Beside its battery bay, a driverless stacker has a low outrigger with a castor under it. This part closes the outrigger's front and outer side.

Sizes are from the truck's centreline (x), its nose (y) and the floor (z).
1. It joins the chassis sill at x = 455 and the rear wall's front face at y = 790.
2. The outrigger's deck lies above it, with its underside at z = 125. The deck's free edges are at y = 600 and x = 655, with a corner of radius 20 between them, and the part must support both.
3. The castor swivels about x = 570, y = 700 and sweeps a radius of 73.
4. Keep at least 40 mm off the floor, for thresholds.
5. Pallets and racking will scrape and knock it.
6. The castor can push up on the deck with 7.5 kN.

Both sides of the truck need one: 240 a year.

Front and side could be two plates with a welded corner, but that corner is where knocks land. One strip of S235 with a single bend puts sound metal there and saves a weld.

The strip is 8 mm thick. Its outer side stands at 655, so its inner face is 77 from the castor's axis, and the wheel swings past with 4 mm to spare. Steel of 12 mm would close that gap. The inside bend radius is 12, which makes a 20 mm round on the outside that slides off a pallet.

It is 75 high, from 50 above the floor to the deck's underside. Standing on edge under the deck's two free sides, it stiffens them against the castor's push. The piece is symmetric top to bottom, so turned over it fits the other side of the truck. It is laser-cut, bent and tumbled, which breaks its edges before the coat.

CAD program (CadQuery, mm):

```python
"""Apron. x and y are the truck's; z = 0 is at half the part's height, 87.5 above the floor."""

import cadquery as cq

WALL_T = 10
WALL_HALF = 455
REAR_WALL_Y = 790
SPAN_HALF, OUTRIGGER_Y, OUTRIGGER_TOP, APRON_LOW, APRON_T, APRON_R = 655, 600, 135, 50, 8, 12
CASTOR_H = OUTRIGGER_TOP - WALL_T

outer = (SPAN_HALF, OUTRIGGER_Y)
inner = (SPAN_HALF - APRON_T, OUTRIGGER_Y + APRON_T)

result = (
    cq.Workplane("XY")
    .polyline([
        (WALL_HALF, OUTRIGGER_Y),
        outer,
        (SPAN_HALF, REAR_WALL_Y),
        (SPAN_HALF - APRON_T, REAR_WALL_Y),
        inner,
        (WALL_HALF, OUTRIGGER_Y + APRON_T),
    ])
    .close()
    .extrude((CASTOR_H - APRON_LOW) / 2, both=True)
    .edges(cq.selectors.NearestToPointSelector((*outer, 0)))
    .fillet(APRON_R + APRON_T)
    .edges(cq.selectors.NearestToPointSelector((*inner, 0)))
    .fillet(APRON_R)
)
```
